A drone's blade is too thick to mould in one go, so it gets an inner piece, over which the outer body is moulded in PA6-GF30. Design that inner piece. Distances are from the blade's pivot; the rotor turns anticlockwise seen from above.

- A pressed-in bush, 12 mm outside and 15 mm long, forms the pivot.
- The finished root is a disc, 40 mm across and 15.8 mm thick.
- Finished blade sections, with 4% camber and the leading edge 17 mm ahead of the pivot's centre line at the first and 23 mm at the others. Chords are measured in plan. The rise is the chord line's height above the root's middle plane, where it crosses the pivot's centre line:

| At, mm | Thick, mm | Chord, mm | Pitch, degrees | Rise, mm |
|---|---|---|---|---|
| 8 | 14.7 | 32 | 0 | -1.3 |
| 108 | 9.8 | 67 | 19.5 | 0 |
| 258 | 7.1 | 59 | 16 | 2 |
| 348 | 5.8 | 52 | 13.5 | 4 |

- It must stay in the middle of the section while plastic flows round it under pressure.
- The blade pulls on the bush with 3 kN.
- Volume: 4,000 a year.

I mould it in PA6-GF30, the same as the outer body, so that the two join. It takes 36% of the blade's thickness, about 5 mm at the root and 2 mm at its end, 348 mm out. Both shots are then thin enough to cool without voids. It follows the blade's twist and stays inside both edges of the chord.

The eye is 33 mm across, so that the outer body wraps it by 3.5 mm. An 18 mm hub rises through it to both faces of the root and gives the bush its full length. The 3 kN then presses with 3,000 / (12 × 15) = 17 MPa.

A pin through the hub places the piece in the second mould. Twenty 4 mm pips reach the blade's upper and lower faces, in two rows, one near each edge of the tongue.

Three pips in a single row would let the tongue rock, and leave 150 mm of it free, about 3 mm thick: if the plastic presses only 0.01 MPa harder on one face, the warm nylon (about 4,000 MPa) bends by 0.01 × 150⁴ / (32 × 4,000 × 3³) = 1.5 mm. So the pips of each row stand 32 mm apart. Even 0.1 MPa then bends the tongue's 2 mm end by only 0.1 × 32⁴ / (32 × 4,000 × 2³) = 0.1 mm; with pips 50 mm apart it would be 0.6 mm.

The round hub can turn on its pin. A groove 2 mm wide, running along the blade, in the lower end of an outermost pip therefore takes a locating pin in the second mould. A round dimple would bind or bow the tongue: over 344 mm the nylon's shrinkage varies by about 0.1%, or 0.3 mm. I ask the outer body's designer for openings round the twenty pips, and for the locating pin: 1.9 mm across and 1 mm high, 344 mm out along the blade and 14 mm ahead of the pivot's centre line.

The first shot enters through a disc gate in the eye, which feeds it evenly. The gate is drilled out, and the hole reamed to 11.93 mm for the press fit.

The part in FreeCAD (millimetres):

```python
"""Anticlockwise spar."""

import FreeCAD as App
import Part
from FreeCAD import Vector
from math import radians, sqrt, tan

ROTOR_R = 635
PIVOT_R = 42
ROOT_D = 40
ROOT_T = 15.8
EYE_CORE = 11
EYE_BORE = 11.93
BLADE_ROWS = [(50, 17, -15, 0, 14.7, -1.3), (75, 19, -23, 8, 14.5, -1.9), (105, 22, -37, 16, 12.5, -1.2), (150, 23, -44, 19.5, 9.8, 0), (220, 23, -41, 18.5, 8.2, 1), (300, 23, -36, 16, 7.1, 2),
              (390, 23, -29, 13.5, 5.8, 4), (480, 22, -23, 12, 4.5, 6), (550, 20, -19, 11, 3.5, 8), (595, 14, -17, 10, 2.7, 9), (620, 6, -16, 9.5, 2.2, 9.5), (ROTOR_R, -4, -15, 9.5, 1.6, 10)]
BLADE_CAMBER, BLADE_EDGE = 0.04, 0.8
SPAR_SHARE, SPAR_LEAD, SPAR_TRAILS = 0.36, 0.09, (0.8, 0.78, 0.75, 0.7, 0.62, 0.55, 0.45)  # shares of the blade's thickness and of its chord, row by row
SPAR_EYE, SPAR_HUB, PIP_D = 33, 18, 4
PIPS = [(x, y) for x, rear in zip(range(56, 345, 32), (-17, -20, -19.5, -16, -13, -10, -7, -4, -1, 2.5)) for y in (rear, 14)]  # a row near each edge of the tongue
GROOVE_W, GROOVE_FLOOR = 2, 7  # in the lower end of the last pip, for a locating pin in the blade's mould


def peg(d, z0, z1, draft=0, at=(0, 0)):
    """A round of diameter d at z0 that narrows by its draft toward z1."""
    foot, axis, h = Vector(*at, z0), Vector(0, 0, z1 - z0), abs(z1 - z0)
    return Part.makeCone(d / 2, d / 2 - h * tan(radians(draft)), h, foot, axis) if draft else Part.makeCylinder(d / 2, h, foot, axis)


def blade_point(row, s, side, hand):
    """On the section at a share s of the chord: upper face (side 1), camber line (0) or lower face (-1)."""
    r, lead, trail, angle, thick, rise = row
    y = lead + (trail - lead) * s
    half = 5 * thick * (0.2969 * sqrt(s) - 0.126 * s - 0.3516 * s**2 + 0.2843 * s**3 - 0.1036 * s**4) + BLADE_EDGE / 2 * s  # NACA four-digit form
    return Vector(r - PIVOT_R, hand * y, rise + y * tan(radians(angle)) + 4 * BLADE_CAMBER * (lead - trail) * s * (1 - s) + side * half)


def blade_foil(hand):
    shares = [(k / 8) ** 2 for k in range(9)]
    sections = []
    for row in BLADE_ROWS:
        upper, lower = ([blade_point(row, s, side, hand) for s in shares] for side in (1, -1))
        edges = []
        for points in (upper[::-1], lower):
            curve = Part.BSplineCurve()
            curve.interpolate(Points=points, Parameters=[float(k) for k in range(9)])
            edges.append(curve.toShape())
        edges.append(Part.LineSegment(lower[-1], upper[-1]).toShape())
        sections.append(Part.Wire(edges))
    return Part.makeLoft(sections, True, False, False, 8)


def blade_body(hand):
    """Solid from root to tip: the shank bears 17 MPa in a loaded hover and 26 at full thrust."""
    top = ROOT_T / 2
    root = [peg(ROOT_D, 0, side * top, 2) for side in (1, -1)]
    return blade_foil(hand).fuse(root).removeSplitter()


def spar_body(hand):
    """The first shot. Its hub and pips hold it in the blade's mould; they are overlong here"""
    sections = []
    for row, trail in zip(BLADE_ROWS, SPAR_TRAILS):
        shares = (SPAR_LEAD, (SPAR_LEAD + trail) / 2, trail)
        points = [blade_point(row, s, side * SPAR_SHARE, hand) for side in (1, -1) for s in shares[::side]]
        sections.append(Part.makePolygon(points + points[:1]))
    tongue = Part.makeLoft(sections, True, True)
    rounds = []
    for side in (1, -1):
        rounds += [peg(SPAR_EYE, 0, side * SPAR_SHARE * ROOT_T / 2, 1), peg(SPAR_HUB, 0, side * ROOT_T, 1)]
    pips = [peg(PIP_D, -ROOT_T, ROOT_T, at=(x, hand * y)) for x, y in PIPS]
    return tongue.fuse(rounds).fuse(pips).removeSplitter()


def spar_moulding(hand):
    part = spar_body(hand).common(blade_body(hand))
    for side in (1, -1):
        part = part.cut(peg(EYE_CORE, 0, side * ROOT_T, -1))
    x, y = PIPS[-1]
    length = PIP_D + 2  # it runs along the blade, so that shrinkage can't bind it on the pin
    groove = Part.makeBox(length, GROOVE_W, PIP_D, Vector(x - length / 2, hand * y - GROOVE_W / 2, GROOVE_FLOOR - PIP_D))
    return part.cut(groove)


def spar(hand):
    return spar_moulding(hand).cut(peg(EYE_BORE, -ROOT_T, ROOT_T)).removeSplitter()


result = spar(1)
Part.show(result)
```
